- Job: one of two arms that carry the lid of a pool robot through 105°.
- Datum: hinge pin axis; y toward the lid, z up, lid shut, mm.
- Pin: 4 diameter, held in a bracket with a 5.1 wide slot.
- Lid: boss faces at z -6, with screw holes at y 56 and 72.
- Fixed cover: its rear edge lies above and behind the pin, up to 32 from the axis. The arm must get round it at every angle.
- Stop: a fixed rib at y 22 with its underside at z 4.5. The arm rests against it when the lid is fully open.
- Loads: the lid's weight and a hand's pull.
- Wet with pool water, hidden from sun.
- 40,000 a year.

A straight arm would strike the cover's edge as the lid rises. I use a swan neck: a leg drops from the pin, then an arc centred on the pin leads round to the lid. The arc's inner radius is 34 mm, so it swings past an edge 32 mm away without closing the gap.

The leg points 105° below the lid's direction. At full opening it lies level, and its upper side meets the stop at 4.5 mm.

The long curved shape needs stiffness, so I choose glass-filled nylon, injection moulded. The neck is 9 mm deep and 4.5 mm thick, which leaves 0.3 mm each side in the bracket. A sole 10 mm wide spreads the two screws' clamping on the lid. The pin hole is 4.3 mm for free turning.

The part in build123d (millimetres):

```python
"""Hinge arm. A swan neck, whose straight leg lies level against its stop when the lid is open. The origin is on the hinge pin."""

import math
from build123d import *

DRAFT = 0.6
HINGE_Y = 1
HINGE_Z = 224
PIN_D = 4
ARM_R, ARM_W, ARM_T, ARM_SCREWS_Y, LID_BOSS_Z, LID_OPEN = 38.5, 9, 4.5, (57, 73), 218, 105
ARM_SOLE = (10, 4.4)


def polar(r, angle, centre=(0, 0)):
    return centre[0] + r * math.cos(math.radians(angle)), centre[1] + r * math.sin(math.radians(angle))


SMALL = (2.9, 2.3, 3.3, 6.5)
CLEAR = 2
ALONG_X = Plane.YZ


def outline(points, z=0):
    """A closed wire through corners (x, y) or (x, y, radius)."""
    ends = []
    for before, p, after in zip(points[-1:] + points[:-1], points, points[1:] + points[:1]):
        at = Vector(p[0], p[1], z)
        if len(p) < 3:
            ends.append((at, None, at))
            continue
        u, v = ((Vector(q[0], q[1], z) - at).normalized() for q in (before, after))
        half = math.radians(u.get_angle(v)) / 2
        ends.append((at + u * (p[2] / math.tan(half)), at + (u + v).normalized() * (p[2] / math.sin(half) - p[2]), at + v * (p[2] / math.tan(half))))
    edges = []
    for (a, mid, b), following in zip(ends, ends[1:] + ends[:1]):
        edges += [Edge.make_three_point_arc(a, mid, b)] if mid is not None else []
        edges += [Edge.make_line(b, following[0])] if (following[0] - b).length > 1e-6 else []
    return Wire(edges)


def rect(w, h, r=0, at=(0, 0)):
    return [(at[0] + i * w / 2, at[1] + j * h / 2, *([r] if r else [])) for i, j in ((-1, -1), (1, -1), (1, 1), (-1, 1))]


def sketch(points, z=0, plane=Plane.XY):
    return plane * Face(outline(points, z))


def post(d, z0, z1, at=(0, 0), draft=DRAFT, plane=Plane.XY):
    """A round boss or hole of diameter d at z0, narrowing by the draft toward z1."""
    base, h = Plane((*at, z0), (1, 0, 0), (0, 0, math.copysign(1, z1 - z0))), abs(z1 - z0)
    return plane * (Solid.make_cone(d / 2, d / 2 - h * math.tan(math.radians(draft)), h, base) if draft else Solid.make_cylinder(d / 2, h, base))


def hole(d, z0, z1, at=(0, 0), plane=Plane.XY):
    return post(d, z0, z1, at, 0, plane)


inner, outer, half, foot, leg = ARM_R - ARM_W / 2, ARM_R + ARM_W / 2, ARM_W / 2, LID_BOSS_Z - HINGE_Z, -LID_OPEN
with BuildPart() as part:
    with BuildSketch(ALONG_X):
        Circle(outer)
        Circle(inner, mode=Mode.SUBTRACT)
        add(sketch([polar(ARM_W, leg), polar(2 * outer, leg), (2 * outer, -outer), (2 * outer, foot), (half, foot)]), mode=Mode.INTERSECT)
        with Locations(polar(ARM_R / 2, leg)):
            SlotCenterToCenter(ARM_R, ARM_W, rotation=leg)
        Circle(half + 0.5)
        Circle(PIN_D / 2 + 0.15, mode=Mode.SUBTRACT)
    extrude(amount=ARM_T / 2, both=True)
    sole = rect(ARM_SCREWS_Y[1] + 5 - HINGE_Y - ARM_R, ARM_SOLE[1], at=((ARM_SCREWS_Y[1] + 5 - HINGE_Y + ARM_R) / 2 - 1, foot - ARM_SOLE[1] / 2))
    extrude(sketch(sole, 0, ALONG_X), ARM_SOLE[0] / 2, both=True)
    add([hole(SMALL[CLEAR], foot - 5, foot + 1, (0, y - HINGE_Y)) for y in ARM_SCREWS_Y], mode=Mode.SUBTRACT)

result = part.part
```
